This part stands upright at the heel of a pallet truck's forks. It joins forks and lift, and keeps the load off the covers. 300 a year, indoors.

Heights are from the floor with forks raised; everything drops 120 mm when lowered. x is from the centreline.

- Forks: 180 wide, 75 high, at x = ±185, tops at 205, on the load side.
- Push rods, 65 wide, pass through at x = ±185 between heights 155 and 195.
- Lift ribs and lugs, 15 thick, stand on the other side at x = ±20, ±153, ±177 and ±217; the ram lifts the middle pair with up to 28.5 kN.
- Fixed scanners look past outside x = ±400, at heights 135 to 165.
- Fixed covers reach 828 within 257 of the centreline, slope down to 783 at 306, and reach 718 from there to 440. They end 52 mm behind the plate's load face.
- Sensor leads need 17 mm holes at (±118, 183); an M18 sensor sits at (−60, 235); a box takes M4 screws at (−370, 347) and (−370, 423).

One flat plate can join all the ribs and forks, so it is laser cut from S355 and welded to them. It is 20 mm thick; 15 mm would bend 2.4 times as far between the ribs.

The outline follows the neighbours. It is 880 mm wide, as wide as the covers. The top is at 955 mm in the middle and 848 at the ends. Lowered, that is 835 and 728, still just above the covers' 828 and 718. Only the covers' slope between these stands higher than the lowered plate, by up to 12 mm. It lies 52 mm behind the load face, so a load that leans on the plate doesn't touch it.

Below 288 mm the plate stays within 400 mm of the centreline. Lowered, that is 168 mm, still above the scanners' 165, so they see past it at every fork height. The bottom edge is level with the forks' undersides at 130 mm.

Each push rod gets a notch 74 mm wide, open below and reaching up to 199 mm. That leaves 4.5 mm on each side and 4 above. Outer corners are rounded to 28 mm. The holes for leads, sensor and box are cut or drilled in the same flat plate.

CAD program (CadQuery, mm):

```python
"""Backrest, drawn flat: y is the height from the floor with forks raised, z runs from the load face toward the lift."""

import cadquery as cq

HALF_WIDTH = 440
SLAB = 20
SHEET = 6
BACKREST_TOP, BACKREST_STEP, BACKREST_CROWN, BACKREST_KNEE = 955, 848, 249, 343
FORK_X = 185
FORK_H = 75
FORK_TOP = 205
FORK_UNDER = FORK_TOP - FORK_H
FORK_LEAD_AT = (118, 183)
FORK_LEAD_D = 17
SENSOR_BOX_AT = (-370, 385)
SENSOR_BOX_SCREWS = [(0, -38), (0, 38)]
PALLET_SENSOR_AT = (-60, 235)
SIDES = (-1, 1)


def both_halves(half):
    """A symmetric outline from its right half."""
    return [*half, *((-x, y) for x, y in reversed(half))]


def window(x0, x1, y0, y1, radius):
    return (
        cq.Workplane("XY")
        .center((x0 + x1) / 2, (y0 + y1) / 2)
        .rect(x1 - x0, y1 - y0)
        .extrude(SLAB)
        .edges("|Z")
        .fillet(radius)
    )


FORK_LEADS = [(side * FORK_LEAD_AT[0], FORK_LEAD_AT[1]) for side in SIDES]

foot = [(355, FORK_UNDER), (400, 175), (400, 300), (HALF_WIDTH, 340)]  # the flank scanners look past it
part = (
    cq.Workplane("XY")
    .polyline(both_halves([*foot, (HALF_WIDTH, BACKREST_STEP), (BACKREST_KNEE, BACKREST_STEP), (BACKREST_CROWN, BACKREST_TOP)]))
    .close()
    .extrude(SLAB)
    .edges("|Z")
    .fillet(28)
)

for side in SIDES:  # the push rods pass here
    part = part.cut(window(side * FORK_X - 37, side * FORK_X + 37, 100, FORK_TOP - SHEET, 4))

result = (
    part.faces(">Z")
    .workplane(origin=(0, 0, SLAB))
    .pushPoints(FORK_LEADS)
    .hole(FORK_LEAD_D)
    .pushPoints([(SENSOR_BOX_AT[0] + x, SENSOR_BOX_AT[1] + y) for x, y in SENSOR_BOX_SCREWS])
    .hole(4)
    .pushPoints([PALLET_SENSOR_AT])
    .hole(18)
)
```
